This nut clamps an ER16 collet in a chuck and draws it out again when unscrewed; 8,000 are needed a year. Measured along the axis from the back of the collet's head, the head runs 4 mm forward, 17 mm across and tapering 30 degrees a side; a groove 13.8 mm across its floor runs 2.7 mm rearward; and the chuck's face, threaded M19 x 1 right hand, starts 6.3 mm rearward and comes 3.6 mm closer as the collet closes by 1 mm. The nut must stay within 22 mm across, pass a 10 mm shank and take a 20.64 mm open-end wrench from the front, with 70 degrees of swing. It sees 28.5 N m, 11 kN of thrust, 1 kN when extracting, and oily chips. It turns at 20,000 rpm with at most 0.6 g mm of unbalance, is never balanced singly, and centres the collet within 0.01 mm.

The extractor decides the shape. A concentric lip that the head can pass would let a closed collet slip, so I set a 16.6 mm lip bore 0.9 mm off centre. Its deep side still overlaps a head closed to 16 mm by 0.6 mm. The lip is 0.9 mm thick, to stay clear of the advancing chuck.

That offset leaves 1.4 g mm of unbalance, which a half-round groove in the nose face, over 100 degrees on the lip's deep side, almost cancels.

Six flats, 20.4 mm across, suit the short swing. They sit at the nose because over the thread they would leave only 0.7 mm of wall.

I turn the nut from 42CrMo4 bar, mill the flats, lip and groove, then harden it, since the cone tries to burst the nose. The cone is ground last, true to the thread, and its wheel runs out into the 18.5 mm head groove. Black oxide holds oil and is too thin to upset the thread.

The part in FreeCAD (millimetres):

```python
"""Nut. Heights count rearward from the nose face; the back of an open collet's head sits at about 4.8."""

import math

import FreeCAD as App
import Part
from FreeCAD import Vector

OUTER_D = 21.8
LENGTH = 17.3
RIM_R = 0.6
NOSE_R = 1
FLATS = 6
ACROSS_FLATS = 20.4
FLAT_LENGTH = 5
FLAT_R = 0.5
THREAD_D = 19
MOUTH_D = 19.8
MOUTH_ANGLE = 30
RELIEF_D = 19.2  # just over the thread's roots
RELIEF_WIDTH = 1.6
RELIEF_R = 0.5
CONE_ANGLE = 30  # a side
CONE_D = 16.2
CONE_TOP = 4.1
OPENING_D = 12.5
OPENING_CHAMFER = 0.2
GROOVE_D = 18.5  # room for the head's rim
GROOVE_WIDTH = 1.1
GROOVE_R = 0.2
LIP_D = 16.6  # the collet's head of 17 springs 0.4 to click through
LIP_THICKNESS = 0.9  # stays off the chuck's face with the collet closed by 1
LIP_OFFSET = 0.9
LIP_DIRECTION = 30
LEAD_IN = 0.2
LEAD_IN_ANGLE = 35  # a side
LIP_CHAMFER = 0.1  # small, so that the lip pulls with a square face
LIP_CHAMFER_ARC = 240  # a little further than the lip overhangs the head
BALANCE_CIRCLE = 16.6
BALANCE_R = 1
BALANCE_ARC = 100
LIP_BOTTOM = CONE_TOP + GROOVE_WIDTH
LIP_TOP = LIP_BOTTOM + LIP_THICKNESS
THREAD_END = LIP_TOP + RELIEF_WIDTH
CONE_BOTTOM = CONE_TOP - (CONE_D - OPENING_D) / 2 / math.tan(math.radians(CONE_ANGLE))
MOUTH_DEPTH = (MOUTH_D - THREAD_D) / 2 / math.tan(math.radians(MOUTH_ANGLE))
LEAD_IN_BOTTOM = LIP_TOP - LEAD_IN
LEAD_IN_TOP = LIP_TOP + LEAD_IN  # runs out in the relief's radius on the shallow side
LEAD_IN_D = LIP_D + 2 * (LEAD_IN_TOP - LEAD_IN_BOTTOM) * math.tan(math.radians(LEAD_IN_ANGLE))
BALANCE_START = LIP_DIRECTION + 180 - BALANCE_ARC / 2

ORIGIN = Vector(0, 0, 0)
X = Vector(1, 0, 0)
Z = Vector(0, 0, 1)


def turn(points, angle=360):
    """Revolve a profile of (radius, height) points about Z."""
    corners = [Vector(r, 0, z) for r, z in points]
    return Part.Face(Part.makePolygon(corners + corners[:1])).revolve(ORIGIN, Z, angle)


def circles(shape, radius):
    """Circular edges of the given radius."""
    return [e for e in shape.Edges
            if isinstance(e.Curve, Part.Circle) and abs(e.Curve.Radius - radius) < 1e-6]


# Sleeve with its rounded nose and rim
nut = Part.makeCylinder(OUTER_D / 2, LENGTH)
nut = nut.makeFillet(NOSE_R, [e for e in nut.Edges if abs(e.CenterOfMass.z) < 1e-6])
nut = nut.makeFillet(RIM_R, [e for e in nut.Edges if abs(e.CenterOfMass.z - LENGTH) < 1e-6])

# Front opening, pressure cone and head groove
seat = turn([(0, 0), (OPENING_D / 2 + OPENING_CHAMFER, 0), (OPENING_D / 2, OPENING_CHAMFER),
             (OPENING_D / 2, CONE_BOTTOM), (CONE_D / 2, CONE_TOP),
             (GROOVE_D / 2, CONE_TOP), (GROOVE_D / 2, LIP_BOTTOM), (0, LIP_BOTTOM)])
seat = seat.makeFillet(GROOVE_R, circles(seat, GROOVE_D / 2))
nut = nut.cut(seat)

# Relief, thread and entry chamfer
socket = turn([(0, LIP_TOP), (RELIEF_D / 2, LIP_TOP), (RELIEF_D / 2, THREAD_END), (THREAD_D / 2, THREAD_END),
               (THREAD_D / 2, LENGTH - MOUTH_DEPTH), (MOUTH_D / 2, LENGTH), (0, LENGTH)])
socket = socket.makeFillet(RELIEF_R, [e for e in circles(socket, RELIEF_D / 2)
                                      if abs(e.CenterOfMass.z - LIP_TOP) < 1e-6])
nut = nut.cut(socket)

# Bore of the extractor lip, with its lead-in and its broken pulling edge
bore = turn([(0, LIP_BOTTOM - GROOVE_R), (LIP_D / 2, LIP_BOTTOM - GROOVE_R), (LIP_D / 2, LEAD_IN_BOTTOM),
             (LEAD_IN_D / 2, LEAD_IN_TOP), (0, LEAD_IN_TOP)])
# The chamfer's section reaches into the bore
lip_chamfer = turn([(LIP_D / 2 - LIP_CHAMFER, LIP_BOTTOM), (LIP_D / 2 + LIP_CHAMFER, LIP_BOTTOM),
                    (LIP_D / 2 - LIP_CHAMFER, LIP_BOTTOM + 2 * LIP_CHAMFER)], LIP_CHAMFER_ARC)
bore = bore.fuse(lip_chamfer.rotated(ORIGIN, Z, 180 - LIP_CHAMFER_ARC / 2))
nut = nut.cut(bore.translated(Vector(LIP_OFFSET, 0, 0)).rotated(ORIGIN, Z, LIP_DIRECTION))

# Balancing groove with round ends
section = Part.Face(Part.Wire(Part.makeCircle(BALANCE_R, Vector(BALANCE_CIRCLE / 2, 0, 0), Vector(0, -1, 0))))
groove = section.revolve(ORIGIN, Z, BALANCE_ARC)
nut = nut.cut(groove.rotated(ORIGIN, Z, BALANCE_START))
for angle, tilt in ((BALANCE_START, 90), (BALANCE_START + BALANCE_ARC, -90)):
    end = Part.makeSphere(BALANCE_R, ORIGIN, Z, 0, 90, 360)  # half a ball, facing out of the groove
    end = end.rotated(ORIGIN, X, tilt).translated(Vector(BALANCE_CIRCLE / 2, 0, 0))
    nut = nut.cut(end.rotated(ORIGIN, Z, angle))

# Wrench flats, each ending in a radius
flat = Part.makeBox(OUTER_D / 2, OUTER_D - ACROSS_FLATS, 2 * FLAT_LENGTH,
                    Vector(-OUTER_D / 4, ACROSS_FLATS / 2, -FLAT_LENGTH))
flat_end = Vector(0, ACROSS_FLATS / 2, FLAT_LENGTH)
flat = flat.makeFillet(FLAT_R, [e for e in flat.Edges if (e.CenterOfMass - flat_end).Length < 1e-6])
for i in range(FLATS):
    nut = nut.cut(flat.rotated(ORIGIN, Z, i * 360 / FLATS))

result = nut.removeSplitter()
Part.show(result)
```
